We need a firm seat for the connectors that bring power and paint up through the thin floor of an outdoor cabinet. One design must serve an M25 power inlet and M24 paint unions.

The connector's axis stands 35 mm from the flat inner face of a steel sill, 40 mm high, to which the seat is welded. The seat's underside is level with the sill's. The floor sheet lies below it and has a 42 mm hole round each axis, so the connector's shoulder bears on the seat itself. A nut up to 32 mm across flats is tightened from above.

Cable and hose hang from separate grips. Still, allow for a snag of 300 N sideways, 60 mm below the seat. We use 60 a year.

A snag gives 300 N × 60 mm = 18 N m, which the thin floor couldn't hold without flexing. I cut a plate from 7.94 mm S235 by laser. It is 60 mm wide and 65 mm long, and its straight end is welded to the sill.

One 25.5 mm hole passes the M25 thread, and the M24 with 1.5 mm of play; the nut clamps either one. Across the hole, 34.5 mm of plate remains, with a section modulus of 34.5 × 7.94² / 6 = 362 mm³. Even if that section took the whole moment, it would see 50 MPa.

The 32 mm nut is 37 mm over its corners, so about 16 mm stays free toward the sill for a spanner. The two free corners are rounded by 10 mm. The plate is powder coated with the welded frame.

CAD program (FreeCAD, mm):

```python
"""Anchor plate. Welded to the sill. Supply inlet or union seats on it through a wide hole in the floor."""

import FreeCAD as App
import Part
from FreeCAD import Vector

PLATE_T = 7.94
DEPTH = 580
TUBE = 40
INLET_AT = 505
ANCHOR_W = 60
SUPPLY_D = 25

plate = Part.makeBox(
    ANCHOR_W / 2 + DEPTH - TUBE - INLET_AT, ANCHOR_W, PLATE_T,
    Vector(-ANCHOR_W / 2, -ANCHOR_W / 2, 0),
)
corners = [
    e for e in plate.Edges
    if abs(e.CenterOfMass.x + ANCHOR_W / 2) < 1e-6 and abs(e.CenterOfMass.z - PLATE_T / 2) < 1e-6
]
plate = plate.makeFillet(10, corners)
plate = plate.cut(Part.makeCylinder((SUPPLY_D + 0.5) / 2, PLATE_T + 2, Vector(0, 0, -1)))

result = plate
Part.show(result)
```
